This wall of a robot's welded frame parts the battery from the left wheel drive, and carries the battery's lid and a tote guide; 400 are needed a year. From the floor under the axle's middle (x right, y rearward, z up, mm), it stands on the base plate at z 32, inner face at x -160, between cross webs at y -203 and 110; a third meets it at y -69 to -63, and a closed 25 mm tube at y -50.5, z 143.5. A 60 mm square drive passes at y 0, z 80, with plugs up to z 122 and 3 mm of movement, and a 30 mm square bar at y -55, z 47. The lid lies at z 181 (M5 at x -182, y -186 and -86), the spacer under the guide at z 209 (M6 at x -189, y ±27). The battery's 80 x 18 pad bears at y -136, z 134. A hand may push the guide sideways with 200 N at z 310.

One folded plate can be both wall and brackets, so I cut it from 6 mm S235 and fold two tabs outward, with an inner radius equal to the thickness. Their tops lie at z 181 and 209, where lid and guide need them.

The push on the guide sets the thickness. Under its tab, a bar 32 mm high crosses the drive's opening, and 200 N at z 310 twists each end of it with 200 x 162 / 2 = 16,200 Nmm. That is 16,200 / (0.29 x 32 x 6²) = 48 MPa of shear, well under the 135 MPa at which S235 yields.

The drive passes through an opening 80 mm wide and up to z 132, which leaves 10 mm beside it and 7 above its raised plugs. A lower step lets the square bar through. A 10 mm hole vents the closed tube during welding. The window beside the battery saves about 0.25 kg and stops at z 122, under the pad.

Welding moves the tabs, so their M5 and M6 threads are drilled and tapped afterwards, in a jig on the base plate.

The part in OpenSCAD (millimetres):

```openscad
// Left side web.

$fn = 96;
eps = 0.01;

BODY_W = 484;
DECK_Z = 212;
WALL = 3;
UNDER_DECK = DECK_Z - WALL;
BASE_Z = 26;
BASE_T = 6;
WEB_T = 6;
BEND_R = 6;
FLOOR = BASE_Z + BASE_T;
// inner faces
SIDE_X = 160;
SIDE_TOP = 164;
FRONT_Y = -203;
MID_Y = -69;
REAR_Y = 110;
MID_TOP = 156;
WINDOW_FOOT = 58;
WINDOW_TOP = 122;
TUBE_W = 25;
TUBE_VENT_D = 10;
PILLAR_L = 100;
TRAY_Z = FLOOR + PILLAR_L;
BATTERY_H = 146;
FOAM_GAP = 3;
BATTERY_Y = (FRONT_Y + MID_Y) / 2;
LID_Z = FLOOR + BATTERY_H + FOAM_GAP;
LID_X = 190;
LID_Y = [BATTERY_Y - 60, BATTERY_Y + 60];
LID_SCREWS = [for (y = [-50, 50]) [182, BATTERY_Y + y]];
FLANGE = 60;
PIVOT_Y = -55;
PIVOT_Z = 47;
BRACKET_W = 2 * (PIVOT_Z - FLOOR);
POST_W = 72;
POST_SCREW = [189, 27];
SIDES = [-1, 1];

POST_SCREWS = [for (k = SIDES) [POST_SCREW[0], k * POST_SCREW[1]]];
TUBE_Y = MID_Y + WEB_T + TUBE_W / 2;
TUBE_Z = MID_TOP - TUBE_W / 2;
BRACKET_FRONT = PIVOT_Y - BRACKET_W / 2;
BRACKET_TOP = FLOOR + BRACKET_W;

function unit(v) = v / norm(v);
function flat(c) = [c[0], c[1]];

// Points that round a square corner b, between its neighbours a and c.
function bend(a, b, c, r) =
    let (u = unit(a - b), w = unit(c - b), steps = $fn / 4)
    [for (i = [0:steps]) let (t = 90 * i / steps)
        b + r * (u * (1 - sin(t)) + w * (1 - cos(t)))];

// A polygon from corners [u, v] or [u, v, radius]; rounded corners are square.
module outline(corners) {
    n = len(corners);
    polygon([for (i = [0:n - 1])
        let (c = corners[i], r = len(c) > 2 ? c[2] : 0)
        each (r > 0
            ? bend(flat(corners[(i + n - 1) % n]), flat(c), flat(corners[(i + 1) % n]), r)
            : [flat(c)])]);
}

function oblong(u0, u1, v0, v1, radius = 0) =
    [[u0, v0, radius], [u1, v0, radius], [u1, v1, radius], [u0, v1, radius]];

// Upright sheet with its top bent outwards, from start to end along y.
module folded(top, reach, start, end) {
    out = SIDE_X + WEB_T;
    translate([0, end, 0])
        rotate([90, 0, 0])
            linear_extrude(end - start)
                outline([
                    [out, FLOOR], [out, top - WEB_T, BEND_R], [reach, top - WEB_T],
                    [reach, top], [SIDE_X, top, BEND_R + WEB_T], [SIDE_X, FLOOR]
                ]);
}

// The web seen from the side, in y and z.
module elevation() {
    tab = POST_W / 2 + 2;
    gap = FLANGE / 2 + 10;
    difference() {
        outline([
            [FRONT_Y, FLOOR], [BRACKET_FRONT, FLOOR],
            // the pivot bracket and the drive pass here
            [BRACKET_FRONT, BRACKET_TOP], [-gap, BRACKET_TOP],
            [-gap, TRAY_Z, 10], [gap, TRAY_Z, 10], [gap, FLOOR],
            [REAR_Y, FLOOR], [REAR_Y, SIDE_TOP],
            [tab, SIDE_TOP, 6], [tab, DECK_Z], [-tab, DECK_Z], [-tab, SIDE_TOP, 6],
            [LID_Y[1], SIDE_TOP, 4], [LID_Y[1], DECK_Z],
            [LID_Y[0], DECK_Z], [LID_Y[0], SIDE_TOP, 4],
            [FRONT_Y, SIDE_TOP]
        ]);
        outline(oblong(BATTERY_Y - 44, BATTERY_Y + 44, WINDOW_FOOT, WINDOW_TOP, 15));
        translate([TUBE_Y, TUBE_Z])
            circle(d = TUBE_VENT_D);
    }
}

// Holes down through a flange whose top is at z.
module holes(points, z, d) {
    for (p = points)
        translate([p[0], p[1], z - WEB_T - eps])
            cylinder(d = d, h = WEB_T + 2 * eps);
}

// One tab carries the battery's lid, the other a guide post.
module right_side_web() {
    difference() {
        intersection() {
            union() {
                folded(LID_Z, LID_X, FRONT_Y, PIVOT_Y + eps);
                folded(UNDER_DECK, POST_SCREW[0] + 12, PIVOT_Y, REAR_Y);
            }
            rotate([90, 0, 90])
                linear_extrude(BODY_W)
                    elevation();
        }
        holes(LID_SCREWS, LID_Z, 5);
        holes(POST_SCREWS, UNDER_DECK, 6);
    }
}

mirror([1, 0, 0])
    right_side_web();
```
